While polyurethane sets round an inductor of up to about 0.8 kg, and later should the resin creep, this part has to keep the core off the earthed metal pocket it stands in. Measured from the pocket's floor and centre, the pocket widens from 61.7 mm square to 64.5 mm at 54 mm height; its floor has four seats, 4 mm wide and 1 mm deep, on a 48 mm square; two opposite walls have recesses 12 mm wide at their full depth, from 44.9 to 48.9 mm high and 32.9 mm from the centre, below an edge at 32.1 mm; and resin fills it to 52 mm. The core is 55 mm square and 32 mm high and is glued into this part before both go into the pocket; its coil former, 41.6 mm square in plan, hangs 14.3 mm below it and needs 2 mm of resin underneath; 500,000 parts a year.

The core must be held at a set height and must not float or sink, so the basket stands on the floor and latches under the pocket's edge. The latches hold only the basket; the glue holds the core down in it.

Four feet lift the core to 16.5 mm, which leaves 2.2 mm under the coil former. The former passes through a 44 mm square opening, and the 2 mm floor left round it carries the core. The walls are 1.5 mm thick and keep 2.1 to 2.7 mm from the metal for resin to fill.

Two arms, 10 mm wide, lean out from the floor and end in barbs at 32.7 mm. Passing the 32.1 mm edge bends them by 0.6 mm. Over 32 mm of length that strains the root by 1.5 x 1.5 x 0.6 / 32² = 0.13%, little enough for a glass-filled plastic. They catch with 0.4 mm of play.

I choose PBT because it takes up little water. Damp nylon would make the polyurethane foam. Slots beside the arms let the mould's core reach their backs, so no slides are needed.

CAD program (FreeCAD, mm):

```python
"""Basket. Holds the core clear of the pocket's walls while the potting sets, and keeps it there if the potting creeps."""

from math import radians, tan

import FreeCAD as App
import Part
from FreeCAD import Vector

DRAFT = 0.5
PLAY = 0.3
POCKET = 64.5
CORE = 55
CORE_T = 32
CORE_WINDOW = 42
CORE_Z = 16.5
BASKET_WALL, BASKET_FLOOR, BASKET_FEET, BASKET_FOOT_D, FOOT_SEAT = 1.5, 2, 48, 4, 1
LATCH_W, LATCH_SLOT, LATCH_TIP, BARB = 10, 2, 32.7, (0.9, 0.8, 3.3)  # a barb's height, land and length
BASKET_TOP, BASKET_ROOM = CORE_Z + CORE_T, CORE + 0.8


def lean(height, angle=DRAFT):
    """How far a drafted wall leans over its height."""
    return height * tan(radians(angle))


def grown(rounded, by):
    """Width, height and corner radius of a rounded rectangle, larger all round."""
    return rounded[0] + 2 * by, rounded[1] + 2 * by, max(rounded[2] + by, 0.5)


def rounded_rectangle(width, height, radius, z):
    """Wire of a rounded rectangle, centred on the z axis."""
    x, y = width / 2 - radius, height / 2 - radius
    centres = [(x, y), (-x, y), (-x, -y), (x, -y)]
    arcs = [
        Part.makeCircle(radius, Vector(cx, cy, z), Vector(0, 0, 1), 90 * i, 90 * (i + 1))
        for i, (cx, cy) in enumerate(centres)
    ]
    edges = []
    for i, arc in enumerate(arcs):
        following = arcs[(i + 1) % 4]
        edges += [arc, Part.makeLine(arc.Vertexes[-1].Point, following.Vertexes[0].Point)]
    return Part.Wire(edges)


def drafted_block(bottom, top):
    """Block between two rectangles centred on the z axis, each given as width, height and z."""
    x1, y1, z1 = bottom[0] / 2, bottom[1] / 2, bottom[2]
    x2, y2, z2 = top[0] / 2, top[1] / 2, top[2]
    # a wedge narrows along y, so it is stood up
    wedge = Part.makeWedge(-x1, z1, -y1, -y2, -x2, x1, z2, y1, y2, x2)
    return wedge.rotated(Vector(0, 0, 0), Vector(1, 0, 0), 90)


def basket_form():
    outline = grown((BASKET_ROOM, BASKET_ROOM, 0.9), BASKET_WALL)
    bottom = rounded_rectangle(*grown(outline, -lean(CORE_T + BASKET_FLOOR)), CORE_Z - BASKET_FLOOR)
    top = rounded_rectangle(*outline, BASKET_TOP)
    form = Part.makeLoft([bottom, top], True, True)

    foot_h = CORE_Z - BASKET_FLOOR + FOOT_SEAT
    foot_r = BASKET_FOOT_D / 2
    feet = [
        Part.makeCone(foot_r - lean(foot_h), foot_r, foot_h, Vector(x, y, -FOOT_SEAT))
        for x in (-BASKET_FEET / 2, BASKET_FEET / 2)
        for y in (-BASKET_FEET / 2, BASKET_FEET / 2)
    ]
    return form.multiFuse(feet).removeSplitter()


LATCH_ROOT = BASKET_ROOM / 2 - lean(CORE_T)
LATCH_BACK = [(LATCH_ROOT + BASKET_WALL, CORE_Z), (LATCH_TIP - BARB[0], BASKET_TOP - BARB[2]), (LATCH_TIP, BASKET_TOP - BARB[1]), (LATCH_TIP, BASKET_TOP)]


def basket_latches():
    """Two barbed arms that lean out from the basket's floor."""
    profile = [(LATCH_ROOT, CORE_Z), *LATCH_BACK, (LATCH_TIP - BARB[0] - BASKET_WALL + PLAY, BASKET_TOP)]
    points = [Vector(-LATCH_W, y, z) for y, z in profile]
    arm = Part.Face(Part.makePolygon(points + points[:1])).extrude(Vector(2 * LATCH_W, 0, 0))
    narrowing = 2 * lean(CORE_T, 2 * DRAFT)
    sides = drafted_block(
        (LATCH_W, 2 * POCKET, CORE_Z),
        (LATCH_W - narrowing, 2 * POCKET - narrowing, BASKET_TOP),
    )
    latch = arm.common(sides)
    return [latch, latch.mirror(Vector(0, 0, 0), Vector(0, 1, 0))]


basket = basket_form()

room = drafted_block(
    (2 * LATCH_ROOT, 2 * LATCH_ROOT, CORE_Z),
    (BASKET_ROOM, BASKET_ROOM, BASKET_TOP),
)
basket = basket.cut(room)

slot_w = LATCH_W + 2 * LATCH_SLOT
slot_narrowing = 2 * lean(CORE_T, 2 * DRAFT)
slots = drafted_block(
    (slot_w - slot_narrowing, POCKET - slot_narrowing, CORE_Z),
    (slot_w, POCKET, BASKET_TOP),
)
basket = basket.cut(slots).removeSplitter()

basket = basket.multiFuse(basket_latches()).removeSplitter()

window = Part.Face(rounded_rectangle(CORE_WINDOW + 2, CORE_WINDOW + 2, 1, 0))
basket = basket.cut(window.extrude(Vector(0, 0, CORE_Z))).removeSplitter()

result = basket
Part.show(result)
```
